An oil tank has a top of 3 mm steel sheet, too thin to hold a pipe thread. This part gives it a G1 connection in two places, each with a 42.4 mm hole.

- In one place it takes a filler-breather with a 15 mm long thread.
- In the other a suction elbow screws in from above, 12 mm deep. A pipe that carries the strainer screws in from below, 14 mm deep. The two must not touch.
- The fittings above seal on a flat face.
- The joint with the sheet must be oil-tight. The tank isn't under pressure.
- 120 a year.

The suction connection sets the length. The elbow needs 12 mm, the pipe 14 mm, and 4 mm stays free between them, so the boss is 30 mm long with one G1 thread right through. The filler's 15 mm thread fits as well, so one part serves both places.

It is turned from S235 bar, which welds readily to the tank sheet. The 42 mm neck drops into the hole with 0.2 mm all round and centres itself. It leaves 4.4 mm of wall outside the thread.

Above the sheet the boss widens to 50 mm. This 4 mm shoulder sets the height and gives the fillet weld an edge to run round. The sealing face stands 12 mm above the sheet, away from the weld. Small chamfers ease the neck into the hole and break the top edge.

The model, in OpenSCAD:

```openscad
// Large boss.

$fn = 96;

G1 = [33.25, 2.309, 30.75];
BOSS_H = 12;
BIG_BOSS = [50, 42, 18];

// A weld boss: its neck sits in the sheet's hole, below z = 0.
module boss_profile(boss, thread) {
    d = boss[0];
    neck = boss[1];
    long = boss[2];
    polygon([
        [thread[0] / 2, -long],
        [neck / 2 - 0.5, -long],
        [neck / 2, 0.5 - long],
        [neck / 2, 0],
        [d / 2, 0],
        [d / 2, BOSS_H - 1],
        [d / 2 - 1, BOSS_H],
        [thread[0] / 2, BOSS_H]
    ]);
}

rotate_extrude()
    boss_profile(BIG_BOSS, G1);
```
